Carries three net poles on the rear wall of a ball launcher's tub; 3,000 a year, indoor use.

- Datum: tub centre at floor level; x right, y rearward, z up.
- The tub's wall lies at y 137 at the floor, leans forward by 1° and ends at z 186. M4 bolts hold the part to it at x ±40, z 104.
- Two more M4 hexagon bolts, heads to the rear (7 mm across flats, 2.8 high), run forward at x ±54, z 172 and hold a column inside the tub by wing nuts. The heads must not turn.
- Poles: 12 mm tube, axes at y 149, lower ends at z 138. The centre pole at x 0 is fixed by M4 bolts at z 150 and 188. The side poles pivot on M4 bolts at x ±50, z 150, from upright to 50° outward, and need a stop at both ends.
- All pole bolts enter from the rear into M4 lock nuts.
- A fanned pole with its extension and net pulls with up to 2 N m about its pivot.

The pull of 2 N m lands on small stops, so I take glass-filled nylon, injection moulded, with a 2.5 mm face, a rim and a hollow back cut to the wall's lean.

Each fanned pole lies on a rib that ends 36 mm from its heel. That makes 2 / 0.036 = 56 N. The rib is 26 mm long and 3.6 mm thick, and the load acts about 6 mm above the face. It lands on the rib's outer end, so I count only the last 6 mm of the length: 56 × 6 / (6 × 3.6² / 6) = 26 MPa, against some 100 MPa that this nylon bears when damp. A second rib stops the pole upright, and two ribs flank the centre pole.

The upright side poles pass right over the column's bolts. Their heads therefore sink into hexagonal pockets 3.2 mm deep, which also keep them from turning while the wing nuts are tightened. The lock nuts for the poles sit in pockets in the back. Once the holder is mounted, the tub closes off three of them. The fourth, at z 188, lies above the tub's rim and stays open but for its lowest 1.5 mm. That is enough to keep its nut in when that bolt is removed: the nut is 7 mm across flats and the pocket 7.1 to 7.25 mm, so it can't rise over the rim. Bosses stand behind every hole, and those of the wall's bolts carry the clamping force to the wall.

The model, in CadQuery:

```python
"""Pole holder."""

import math
import cadquery as cq

DRAFT = 0.6  # on ribs and hexagonal pockets
TUB_Y = 137
TUB_DRAFT = 1
TUBE_D = 12
STAY_X = 54
STAY_Z = 172
POLE_Y = 149
POLE_X = 50
POLE_PIVOT_Z = 150
POLE_FAN = 50
MAST_SCREWS = (150, 188)
HOLDER_PLAN = [(-50, 94), (50, 94), (86, 168), (62, 198), (-62, 198), (-86, 168)]
HOLDER_BOLTS, STAYS = [(-40, 104), (40, 104)], [(-STAY_X, STAY_Z), (STAY_X, STAY_Z)]
HOLDER_FACE = POLE_Y - TUBE_D / 2


def tan(degrees):
    return math.tan(math.radians(degrees))


def polar(radius, degrees, about=(0, 0)):
    return about[0] + radius * math.cos(math.radians(degrees)), about[1] + radius * math.sin(math.radians(degrees))


def front(y):
    """Workplane in X and Z at depth y; a positive extrusion goes towards the tub."""
    return cq.Workplane("XZ", origin=(0, y, 0))


def hex_pockets(places, across_flats, bottom, mouth):
    """Hexagonal pockets, across_flats wide at the bottom and widening by DRAFT to the mouth."""
    wide = across_flats + 2 * abs(mouth - bottom) * tan(DRAFT)
    return front(mouth).pushPoints(places).polygon(6, 2 * wide / math.sqrt(3)).extrude(mouth - bottom, taper=DRAFT)


def tub_face(z):
    """Distance of the front or rear wall's outside from the middle."""
    return TUB_Y - z * tan(TUB_DRAFT)


POLE_BOLTS = [(-POLE_X, POLE_PIVOT_Z), (POLE_X, POLE_PIVOT_Z), *((0, z) for z in MAST_SCREWS)]  # only drawn up snug in their lock nuts, since they cross hollow tubes
HOLDER_BACK = [(120, 80), (tub_face(80), 80), (tub_face(210), 210), (120, 210)]

free = TUBE_D / 2 + 0.1

# drafted plate with a rim, hollow at the back
plan = (
    cq.Sketch()
    .polygon(HOLDER_PLAN + HOLDER_PLAN[:1])
    .vertices("<Y").fillet(10)
    .reset()
    .vertices(">Y").fillet(8)
    .reset()
    .vertices("<X or >X").fillet(6)
    .reset()
)
holder = front(132).placeSketch(plan).extrude(132 - HOLDER_FACE, taper=2)
holder = (
    holder.faces("<Y").wires().toPending()
    .offset2D(-2.5 - tan(2))
    .cutBlind(132 - (HOLDER_FACE - 2.5), taper=2)
)

# bosses and ribs behind the plate
depth = HOLDER_FACE - 1 - 132
rib_top = HOLDER_PLAN[3][1] - 1.5
bosses = front(HOLDER_FACE - 1).pushPoints(POLE_BOLTS + STAYS).circle(12 / 2).extrude(depth, taper=1)
bolt_bosses = front(HOLDER_FACE - 1).pushPoints(HOLDER_BOLTS).circle(9.5 / 2).extrude(depth, taper=1)
back_ribs = (
    front(HOLDER_FACE - 1)
    .pushPoints([(x, (z + rib_top) / 2) for x, z in HOLDER_BOLTS])
    .rect(1.8, rib_top - HOLDER_BOLTS[0][1])
    .extrude(depth, taper=DRAFT)
)
holder = holder.union(bosses).union(bolt_bosses).union(back_ribs)

# stops and guides for the poles in front
heel = polar(free + 1.8, -POLE_FAN, (POLE_X, POLE_PIVOT_Z))
stop = [polar(1.8 * w, -POLE_FAN, polar(r, 90 - POLE_FAN, heel)) for r, w in ((10, -1), (10, 1), (36, 1), (36, -1))]
ribs = (
    front(HOLDER_FACE - 1)
    .polyline(stop).close()
    .moveTo(POLE_X - free - 1.3, 187).rect(2.6, 14)
    .moveTo(free + 0.15 + 1.3, 167).rect(2.6, 54)
    .extrude(HOLDER_FACE - 1 - (POLE_Y + 5), taper=DRAFT)
)
holder = holder.union(ribs).union(ribs.mirror("YZ"))

# nut pockets and screw holes
holder = holder.cut(hex_pockets(POLE_BOLTS, 7.1, HOLDER_FACE - 2.2, 131))
holder = holder.cut(hex_pockets(STAYS, 7.1, HOLDER_FACE - 3.2, HOLDER_FACE + 1))
holder = holder.cut(front(145).pushPoints(POLE_BOLTS + STAYS + HOLDER_BOLTS).circle(4.4 / 2).extrude(15))

# back trimmed to the sloping tub wall
holder = holder.cut(cq.Workplane("YZ").polyline(HOLDER_BACK).close().extrude(100, both=True))

result = holder
```
